- Frames the camera in the nose of a small quadcopter, and joins camera and lens window into one unit.
- Datum: outer face of the front wall at 0, outward positive, on the optical axis.
- Wall: 1 mm thick, with a Ø7.5 hole split across the middle by the seam between two shells. The frame should hide the hole's edge.
- Camera: 6 mm square body against the wall's inner plane (−1), with a Ø5.4 barrel reaching out to +0.9. It sees 110°.
- Window: Ø6.8, with a rim 0.8 high; it must not touch the barrel.
- A folded motor pod passes 3.3 mm in front of the wall.
- Visible part, to match a metallic blue shell. 200,000 a year.

The shells close round a Ø7.4 neck that is 0.05 mm longer than the wall is thick. The Ø8.6 rim outside and the camera's square body inside then trap the unit, with no fastener. The rim covers the edge of the hole by 0.55 mm all round.

A Ø5.45 bore centres the barrel, and the camera is glued on from behind. From the front, a recess just under 7 mm across and 0.8 mm deep takes the window. Its floor lies 0.2 mm beyond the barrel's end, so the two don't touch.

The part ends 1.9 mm from the wall, well short of the folded pod, and the recess stays outside the 110° view. A small stepped bead runs round the front edge.

It is injection-moulded in ABS, then metallised and lacquered like the shell. The bore, the recess, the neck and the rim's back are masked to keep their fits: at its floor the recess leaves the window only 0.04 mm a side, about as much as the coating is thick.

CAD program (CadQuery, mm):

```python
"""Lens surround."""

import math
import cadquery as cq

WALL = 1
PLAY = 0.1  # the barrel has a quarter of this a side in its bore
DRAFT = 1
SHUT_OFF = 3  # draft of the window's recess
LEAD_IN, LEAD_IN_DEEP = 0.2, 0.3  # chamfer of a peg or a bore
SURROUND_D, SURROUND_L, SURROUND_NECK, SURROUND_BACK = 8.6, 1.9, 7.4, 0.05
SURROUND_BEAD = [(0.03, 0.5), (0.3, 0.3), (0.4, 0)]  # stepped front edge: in from the rim, back from the face
LENS_D = 6.8
LENS_SEAT = 0.8
BARREL_D = 5.4


def lean(height, angle=DRAFT):
    """How far a drafted wall moves over a height."""
    return height * math.tan(math.radians(angle))


rim = SURROUND_D / 2
neck = SURROUND_NECK / 2
recess = LENS_D / 2 + 0.08
bore = BARREL_D / 2 + PLAY / 4

profile = [
    (bore + LEAD_IN, -WALL),
    (neck - lean(SURROUND_BACK + WALL), -WALL),
    (neck, SURROUND_BACK),
    (rim, SURROUND_BACK),
    *[(rim - inward, SURROUND_L - back) for inward, back in SURROUND_BEAD],
    (recess, SURROUND_L),
    (recess - lean(LENS_SEAT, SHUT_OFF), SURROUND_L - LENS_SEAT),
    (bore, SURROUND_L - LENS_SEAT),
    (bore, -WALL + LEAD_IN_DEEP),
]

result = cq.Workplane("XZ").polyline(profile).close().revolve(360, (0, 0, 0), (0, 1, 0))
```
